Two cable trunks and a hose run inside a robot's upper arm, and this part closes the side they enter by. It lies in a recess 2 mm deep, flush with the arm. With x measured from the shoulder axis along the arm, the recess runs from 177.5 to 697.5 mm and narrows from 156.6 to 131.1 mm, with 14 mm corners. M5 threads lie at x = 215, 395, 530 and 665, at 68.9, 64.5, 61.2 and 57.9 mm either side of the centreline. The cables pass at x = 245 and 450 through oblong grommets that need openings of 80 × 42 mm in a 2 mm panel. It must withstand knocks in oily halls; the arm itself carries the loads. 300 are made a year.

The recess and the grommets both call for a 2 mm panel. At that thickness, over half a metre long, steel resists dents better than soft aluminium, and DC01 is cheap; it weighs about 1.1 kg.

The outline follows the tapering recess with 0.5 mm of play all round, so a painted cover still drops in. Two slots, 80 × 42 mm with round ends, take the grommets and have no corners to cut them. Eight 5.5 mm holes follow the taper and hold both long edges down.

A laser cuts the profile, slots and holes together, with no tool to pay for. The cover is too long for the tumbler, so its edges are broken on a mill before painting.

The part in build123d (millimetres):

```python
"""Arm cover."""

from build123d import *

CLEARANCE = {3: 3.4, 4: 4.5, 5: 5.5, 6: 6.6, 8: 9, 10: 11, 12: 13.5, 16: 17.5}


def outline(*points):
    """A face from corners (x, y) or (x, y, radius)."""
    with BuildSketch() as face:
        Polygon(*[p[:2] for p in points], align=None)
        for x, y, *radius in points:
            if radius:
                fillet(face.vertices().sort_by_distance((x, y, 0))[0], radius[0])
    return face.sketch


SHANK = ((170, 82), (700, 69))  # x and half width
CHANNEL = (185, 690)
ARM_COVER_T = 2
ARM_SLOTS = (245, 450)
ARM_SLOT = (80, 42)


def shank_half(x):
    (x0, w0), (x1, w1) = SHANK
    return w0 + (w1 - w0) * (x - x0) / (x1 - x0)


ARM_COVER_SPOTS = [(x, way * (shank_half(x) - 12)) for x in (215, 395, 530, 665) for way in (1, -1)]


def along_shank(x0, x1, inset, r):
    return outline((x0, inset - shank_half(x0), r), (x1, inset - shank_half(x1), r), (x1, shank_half(x1) - inset, r), (x0, shank_half(x0) - inset, r))


def arm_cover_outline(play=0):
    return along_shank(CHANNEL[0] - 7 - play, CHANNEL[1] + 7 + play, 4 - play, 14)


with BuildPart() as cover:
    with BuildSketch():
        add(arm_cover_outline())
        with Locations(*[(x, 0) for x in ARM_SLOTS]):
            SlotOverall(*ARM_SLOT, mode=Mode.SUBTRACT)
        with Locations(*ARM_COVER_SPOTS):
            Circle(CLEARANCE[5] / 2, mode=Mode.SUBTRACT)
    extrude(amount=ARM_COVER_T)

result = cover.part
```
